Six plastic stub axles on a pool robot carry its wheels and idler gears, and each needs a plain bearing, 180,000 a year in all. Measure from the plate on which the stub stands. The stub is 22 mm across at the plate and 21.2 mm at its end, 38.3 mm out, with two slots opposite each other, 4.2 mm wide, running 14 mm in from the end. The acetal wheel starts 2 mm from the plate; its hub is 36 mm long with a bore of 27.3 mm that narrows outward by 0.6 degrees a side. The worst load is 305 N on an idler when a track stalls, acting 7 mm from the plate. Wheels and idlers turn at up to 75 rpm under water, with sand.

The stubs belong to a large moulding that must not wear, so the bush stays still on the stub and the wheel turns on the bush. HDPE runs well against acetal in water without grease, and is cheap enough to replace as a set.

The 305 N acts near the inner end, so I do not count on the full length. Over the first 15 mm it gives 305 / (27 x 15) = 0.8 MPa, which is low for HDPE.

Inside and outside both taper with their neighbours, with 0.3 mm of play at each. The mould needs that draft in any case, and the sand needs the gap. Two keys, 3.7 mm wide, slide into the stub's slots from its open end and hold the bush against turning.

At the plate a flange of 35 mm, 1.7 mm thick, fills the 2 mm in front of the wheel and takes its side thrust. The bush is 38.2 mm long, just short of the stub's end, so a cover screwed on there clamps the stub and not the bush.

The model, in build123d:

```python
"""Wheel bush."""

import math
from functools import cache
from build123d import *

DRAFT = 0.6
SLOPE = math.tan(math.radians(DRAFT))
PLATE_X = 153
PLATE_T = 3
STUB_D = 22
STUB_END_X = 194.3
BUSH_D = 27
BUSH_FLANGE = 1.7
PLAY = 0.3


def polygon(points, plane=Plane.XY):
    """A face that looks along the plane's normal."""
    clockwise = sum((b[0] - a[0]) * (b[1] + a[1]) for a, b in zip(points, [*points[1:], points[0]])) > 0
    return Face(Wire.make_polygon([plane.from_local_coords(p) for p in (points[::-1] if clockwise else points)]))


def prism(face, height, draft=DRAFT):
    """A level face raised (or sunk, if height is negative); it narrows toward its far end."""
    face = face if face.normal_at().Z * height > 0 else -face
    return Solid.extrude_taper(face, (0, 0, height), draft) if draft else Solid.extrude(face, (0, 0, height))


def block(x0, x1, y0, y1, z0, z1, draft=DRAFT):
    """A rib or pocket from its root at z0 to its tip at z1."""
    return prism(polygon([(x0, y0), (x1, y0), (x1, y1), (x0, y1)], Plane.XY.offset(z0)), z1 - z0, draft)


def ring(*profile):
    """A solid of revolution about z from (radius, height) corners."""
    return Solid.revolve(polygon(profile, Plane.XZ), 360, Axis.Z)


def around(solid, count, start=0):
    return [solid.rotate(Axis.Z, start + 360 * k / count) for k in range(count)]


STUB_L = STUB_END_X - PLATE_X - PLATE_T
KEY_W, KEY_L = 4, 14


@cache
def make_wheel_bush():
    end, r, bore = STUB_L - 0.1, BUSH_D / 2, STUB_D / 2 + PLAY / 2
    with BuildPart() as bush:
        add(ring((bore + 0.5, 0), (r + 4, 0), (r + 4, BUSH_FLANGE), (r, BUSH_FLANGE), (r - SLOPE * (end - BUSH_FLANGE), end - 0.5), (r - SLOPE * end - 0.4, end),
                 (bore - SLOPE * end, end), (bore, 0.5)))
        add(around(block(bore - 2.2, bore + 0.5, 0.15 - KEY_W / 2, KEY_W / 2 - 0.15, end - 4, end - KEY_L + 0.5), 2))  # keys in the stub's slots
    return bush.part


result = make_wheel_bush()
```
